An overhead handling arm swings about a vertical shoulder, and this part is the fixed housing of its two 32018 taper roller bearings (90 × 140 × 32); ten are needed a year. Measured up from its lower end, the cups back against shoulders at 48 and 257 mm, with a 110 × 140 × 12 seal outside each, and a 15 mm mounting flange, bored to suit, surrounds it from 280 to 295 mm with a 10 mm centring length above. Below hangs a fixed brake disc with eight 6.6 mm holes on a 155 mm circle, the first at 22.5°, and a stop tooth joins the outside from 24 to 44 mm; the arm brings 5.5 kN·m of bending, the brake 334 N·m and the tooth 5 kN at a radius of 205 mm, indoors, with grease to be renewed.

Flange and tooth have to be welded on, so I choose S355, turned and bored from thick tube. No pattern is needed for ten a year.

The outside is 170 mm. That leaves 15 mm of wall round the bearing seats, enough for eight M6 threads in the lower face on the disc's 155 mm circle. The seats are bored to 139.95 mm for a press fit, and are ground in line after welding. Between them a 130 mm bore leaves 5 mm high shoulders for the cups.

Behind 10 mm lands the bore opens to 158 mm as a grease room, fed by a nipple hole at mid-height. The wall there is 6 mm. Even with the whole moment on it, the stress is 5.5 kN·m / 122 cm³ = 45 MPa. One-millimetre chamfers lead in cups and seals.

CAD program (build123d, mm):

```python
"""Shoulder barrel."""

import math
from collections import namedtuple
from build123d import *

PITCH = {5: 0.8, 6: 1, 8: 1.25, 10: 1.5, 12: 1.75, 16: 2, 20: 2.5}  # ISO 261 coarse
LEAD_IN = 1  # chamfer on bores, spigots and shaft ends
DRILL_POINT = 118
Taper = namedtuple("Taper", "bore od width cone cup roller rollers")  # ISO 355
Cartridge = namedtuple("Cartridge", "bearing length seat through land seal bore nut_d root top_bore top_depth")  # root: the radius under the lower cone
SHOULDER = Cartridge(Taper(90, 140, 32, 32, 24, 11, 26), 305, 48, 130, 110, 12, 70, 120, 2, 78, 190)  # 32018, seal 110 x 140 x 12
BARREL_D, BARREL_CIRCLE, BARREL_SCREWS = 170, 155, 8
BARREL_ROOM = 158
CUP_LAND = 10
CUP_FIT = 0.05  # P7 seats
HANGING = (Align.CENTER, Align.CENTER, Align.MAX)


def half_section(*points):
    """Half of a turned section, from (diameter, z) points."""
    with BuildSketch(Plane.XZ) as half:
        Polygon(*[(d / 2, z) for d, z in points], align=None)
    return half.sketch


def blind_hole(d, depth):
    """Drilled down from the current places, ending in the drill's point."""
    point = d / 2 / math.tan(math.radians(DRILL_POINT / 2))
    Cylinder(d / 2, depth, align=HANGING, mode=Mode.SUBTRACT)
    with Locations((0, 0, -depth)):
        Cone(0, d / 2, point, align=HANGING, mode=Mode.SUBTRACT)


def tap_drill(d):
    return math.ceil((d - PITCH[d]) * 10) / 10


def tapped_hole(d, depth):
    blind_hole(tap_drill(d), depth + 3 * PITCH[d])
    Cylinder(d / 2, depth, align=HANGING, mode=Mode.SUBTRACT)


def rims(part, *places):
    """The round edges about z at these (diameter, z)."""
    return [e for e in part.edges().filter_by(GeomType.CIRCLE) for d, z in places if abs(e.radius - d / 2) < 0.01 and (e.arc_center - Vector(0, 0, z)).length < 0.01]


def underside(z=0):
    return Plane((0, 0, z), x_dir=(1, 0, 0), z_dir=(0, 0, -1))


def radial(r, degrees, z):
    return Rot(0, 0, degrees) * Pos(r, 0, z) * Rot(0, 90, 0)


def housing(c, *outside):
    """A bearing housing with that outside, bored for a cup and a seal at each end."""
    od, far = c.bearing.od - CUP_FIT, c.length - c.seat
    with BuildPart() as body:
        revolve(half_section(*outside, (od, c.length), (od, far), (c.through, far), (c.through, c.seat), (od, c.seat), (od, 0)), Axis.Z)
        chamfer(rims(body, (od, 0), (od, c.length), outside[0], outside[-1]), LEAD_IN)
    return body.part


def grease_room(c, d):
    low, high = c.seat + CUP_LAND, c.length - c.seat - CUP_LAND
    revolve(half_section((c.through, low), (d, low), (d, high), (c.through, high)), Axis.Z, mode=Mode.SUBTRACT)


with BuildPart() as barrel:
    add(housing(SHOULDER, (BARREL_D, 0), (BARREL_D, SHOULDER.length)))
    grease_room(SHOULDER, BARREL_ROOM)
    with Locations(underside()):
        with PolarLocations(BARREL_CIRCLE / 2, BARREL_SCREWS, 22.5):
            tapped_hole(6, 14)
    with Locations(radial(BARREL_D / 2, 180, SHOULDER.length / 2)):  # grease nipple
        Hole(6 / 2, BARREL_D / 2)

result = barrel.part
```
